- 1,500 a year, for the rear end of a motor spindle's barrel.
- It closes the barrel, holds the rear bearing seat against its shoulder and backs the preload spring.
- Datum: the barrel's end face, depths inward.
- Barrel: Ø18.1 seal bore to 2.3 mm deep, then an M18 × 0.5 thread to 5.2 mm and an Ø18.2 relief to 6.3 mm.
- Bearing seat: a Ø14.6 neck with a Ø13 bore, its end face 1.4 mm deep; the spring's last shim is flush with it. The seat's wide flange begins at 6.0 mm and must not be touched.
- O-ring: 16.5 × 1.
- Loads: 2.5 bar of air inside and 15 N from the spring.
- Outside: a blind 20 mm bore with 6.2 mm of depth left.

The load is light: 2.5 bar on an 18.1 mm bore is 64 N, plus 15 N of spring. Turned 6061-T6, anodised, carries it.

A 14.9 mm recess goes over the seat's neck, and its floor presses on seat and shim together. The head therefore stands 0.2 mm clear of the barrel; if it touched first, the seat would be loose. At 19.4 mm the head stays inside the 20 mm bore.

The O-ring groove is 16.5 mm across. With the 18.1 mm bore that leaves 0.8 mm for a 1 mm section, a 20 % squeeze. The ring sits outside the thread, so air in the thread cannot escape.

Two blind 2.2 mm holes, 11 mm apart, take a face spanner. They are 1.6 mm deep in a 3.1 mm floor, so they open no leak.

CAD program (CadQuery, mm):

```python
"""Rear cap. Z = 0 is the head's underside, 0.2 mm outside the barrel's end face; +Z points out of the barrel.

REAR_Z, SPRING_Z, SEAT_Z and REAR_CAP_Z are stations along the spindle, from its flange's seat.
"""

import cadquery as cq

EDGE = 0.3  # usual chamfer
REAR_THREAD = 18
SEAL_L = 2.3
REAR_W = 4
REAR_Z = 29
SPRING_H = 0.8
SHIM_T = 0.3
SPRING_Z = REAR_Z + REAR_W + SHIM_T
SEAT_Z = 26.3
SEAT_L = SPRING_Z + SPRING_H + SHIM_T - SEAT_Z
REAR_CAP_Z, REAR_CAP_D, REAR_CAP_HEAD = 36, 19.4, 1.5  # the head stands clear of the barrel, so the recess's floor clamps the seat
CAP_RING = 16.5
CAP_RING_W = 1.5
REAR_CAP_L, RECESS_D, PEG_D, PEG_R, PEG_DEPTH = 5.9, 14.9, 2.2, 5.5, 1.6
RECESS_FLOOR = SEAT_Z + SEAT_L - REAR_CAP_Z

head = cq.Workplane("XY").circle(REAR_CAP_D / 2).extrude(REAR_CAP_HEAD).edges(">Z").chamfer(EDGE)
plug = (
    cq.Workplane("XY", origin=(0, 0, -REAR_CAP_L))
    .circle(REAR_THREAD / 2)
    .extrude(REAR_CAP_L)
    .edges("<Z")
    .chamfer(EDGE)
)
groove = (
    cq.Workplane("XY", origin=(0, 0, -SEAL_L))
    .circle(REAR_CAP_D / 2)
    .circle(CAP_RING / 2)
    .extrude(CAP_RING_W)
)
recess = (
    cq.Workplane("XY", origin=(0, 0, -REAR_CAP_L))
    .circle(RECESS_D / 2)
    .extrude(REAR_CAP_L + RECESS_FLOOR)
)

result = (
    head.union(plug)
    .cut(groove)
    .cut(recess)
    .faces(">Z")
    .workplane(origin=(0, 0, REAR_CAP_HEAD))
    .polarArray(PEG_R, 0, 360, 2)  # for a face spanner with 2 mm pins
    .hole(PEG_D, PEG_DEPTH)
)
```
